Inside the shoulder of a welding robot, one part has to hold a bearing ring on one face and a reducer on the other, with both on the same axis. It sits in a rolled steel drum of 326 mm inside diameter, whose end lies 2 mm behind the bearing's seat, so that the wider bearing clears it. The bearing's outer race measures 332 mm outside and 293 mm inside, and is held by twelve M6 screws on a 313 mm circle, the first at 15 degrees; the reducer has a 240 mm pilot and twelve M8 screws on a 260 mm circle, the first at 0 degrees. The reducer's peak torque is 3,900 N m. Twenty are built each year.

Concentricity decides the shape. A single ring carries both bearing and reducer, so that after welding its bore and spigot can be finished in one setting, from the bearing's side. Its 240 mm bore takes the reducer's pilot. A spigot of 292.98 mm, 3 mm high, enters the bearing's race with 0.02 mm of play.

The material is S235, which welds readily to the drum. A blank is cut from plate and turned, with 1 mm to spare on bore, spigot and both seats, and is welded into the drum. Welding can pull it by tenths of a millimetre, far more than the 0.02 mm of play. So the weldment is first stress relieved; then bore, spigot and seats are finished from one datum on a boring mill, to the measured bearing and reducer, and the holes are drilled and tapped. The program shows the finished sizes. The outside is 325.8 mm, leaving 0.1 mm all round for the weld.

The floor is 14 mm thick, and 17 mm under the spigot where the reducer's screws bite. At peak torque each M8 passes on 3,900 / (12 × 0.13) = 2.5 kN, by friction in the joint. Both circles are threaded right through, so no nuts are needed. The 15 degree offset puts each M6 hole midway between two M8 holes.

CAD program (build123d, mm):

```python
"""Shoulder drum floor."""

import math
from collections import namedtuple
from build123d import *

ARM_LEAN = 25
RING_FIT = 0.02  # play of the spigot in the bearing's race, on diameter; the spigot is finished to the measured race
GAP = 0.1  # root gap of a weld
LEAD_IN = 0.5
Bolts = namedtuple("Bolts", "pcd n m start", defaults=[0])
Ring = namedtuple("Ring", "od race bore high low top outer inner zero", defaults=[None])
SHOULDER_RING = Ring(332, 293, 250, 28, 4, 22, Bolts(313, 12, 6, 15), Bolts(270, 18, 6, 90 + ARM_LEAN), -30)
SPIGOT_H = 3  # enters the outer ring
SHELL_T = 5
Joint = namedtuple("Joint", "drum ring pilot flange case carrier hub_pilot ratio")
SHOULDER = Joint(336, SHOULDER_RING, 240, 280, Bolts(260, 12, 8), Bolts(170, 12, 10), 200, 156)
DRUM_FLOOR_T = 14
UP = (Align.CENTER, Align.CENTER, Align.MIN)


def sin(degrees):
    return math.sin(math.radians(degrees))


def cos(degrees):
    return math.cos(math.radians(degrees))


def polar(radius, degrees):
    return Vector(radius * cos(degrees), radius * sin(degrees))


def spots(bolts):
    return [tuple(polar(bolts.pcd / 2, bolts.start + 360 * k / bolts.n))[:2] for k in range(bolts.n)]


def chamfered(profile):
    """A half section (diameter, z) as (radius, z); a third number chamfers that corner."""
    corners, out = [Vector(p[0] / 2, p[1]) for p in profile], []
    for k, p in enumerate(profile):
        here, near = corners[k], (corners[k - 1], corners[(k + 1) % len(corners)])
        out += [here + (n - here).normalized() * p[2] for n in near] if len(p) > 2 else [here]
    return [(v.X, v.Y) for v in out]


def section(profile):
    with BuildSketch(Plane.XZ) as half:
        Polygon(*chamfered(profile), align=None)
    return half.sketch


def rounds(at, d, z0, z1, mode=Mode.SUBTRACT):
    """Holes (or pins) between two levels."""
    with Locations(*[(x, y, min(z0, z1)) for x, y in at]):
        Cylinder(d / 2, abs(z1 - z0), align=UP, mode=mode)


def seat_profile(bore, d, t, ring):
    """A floor with a spigot for a ring's outer race."""
    return [(bore, -t, LEAD_IN), (d, -t, LEAD_IN), (d, 0, LEAD_IN), (ring.race - RING_FIT, 0), (ring.race - RING_FIT, SPIGOT_H, LEAD_IN), (bore, SPIGOT_H, LEAD_IN)]


def drum_floor_profile(joint):
    return seat_profile(joint.pilot, joint.drum - 2 * SHELL_T - 2 * GAP, DRUM_FLOOR_T, joint.ring)


joint = SHOULDER

with BuildPart() as floor:
    revolve(section(drum_floor_profile(joint)), Axis.Z)
    for bolts in (joint.ring.outer, joint.case):
        rounds(spots(bolts), bolts.m, -DRUM_FLOOR_T, SPIGOT_H)

result = floor.part
```
